This roller sets the web speed of a film slitter: 400 m/min, with webs up to 1300 mm wide. Please design its shell; the two steel journals are separate parts.

Each journal has a plug of 79.95 mm, 40 mm long, that enters the shell and must never work loose. The shell's face must run true to the journals' bearing seats. The bearings' middles are 844 mm from the machine's middle on either side.

A rubber-covered roller with a 1380 mm face presses on the shell with up to 1414 N, spread evenly. The motor brings 32 N m through the left journal. The surface must resist wear by the running film.

For service the whole roller is drawn out endwise through a 104 mm hole in the left side plate. The plates' inner faces are 765 mm from the middle. Output is 40 machines a year.

The shell is 100 mm outside, which passes the 104 mm hole with 2 mm all round. It is 1380 mm long, like the face that presses on it, and covers the widest web with 40 mm to spare at each end.

It is roughed from hollow bar of S355, which welds well to the journals. With them in place it is turned and ground between centres, so that the face runs true to the bearing seats. Then it is balanced and chromed against wear.

The bore is 78 mm, opened to 80 mm for 40 mm at each end to take the plugs. The 11 mm wall makes a shell of 33 kg; a solid one would weigh 85 kg, more to speed up and to draw out.

In the middle the nip load gives 707 N × (844 − 345) mm = 353 N m, or about 6 MPa.

The part in OpenSCAD (millimetres):

```openscad
// Draw roller.

$fn = 180;

sides = [-1, 1];
tube_bore = 78;  // between the seats for the journals' plugs
tube_seat = 80;
roller_face = 1380;  // like the face that presses on it
draw_d = 100;
journal_plug = 40;
lead = 1;
eps = 0.01;

// A closed profile of [diameter, z], revolved about z.
module turned(profile) {
    rotate_extrude()
        polygon([for (p = profile) [p[0] / 2, p[1]]]);
}

// A tube along z, centred, with both ends chamfered outside.
module tube(d, inside, length) {
    end = length / 2;
    turned([
        [inside, -end],
        [d - 2 * lead, -end],
        [d, -end + lead],
        [d, end - lead],
        [d - 2 * lead, end],
        [inside, end]
    ]);
}

module end_seats(face, depth) {
    for (s = sides)
        translate([0, 0, s * (face / 2 - depth / 2 + eps / 2)])
            cylinder(d = tube_seat, h = depth + eps, center = true);
}

module draw_roller() {
    difference() {
        tube(draw_d, tube_bore, roller_face);
        end_seats(roller_face, journal_plug);
    }
}

draw_roller();
```
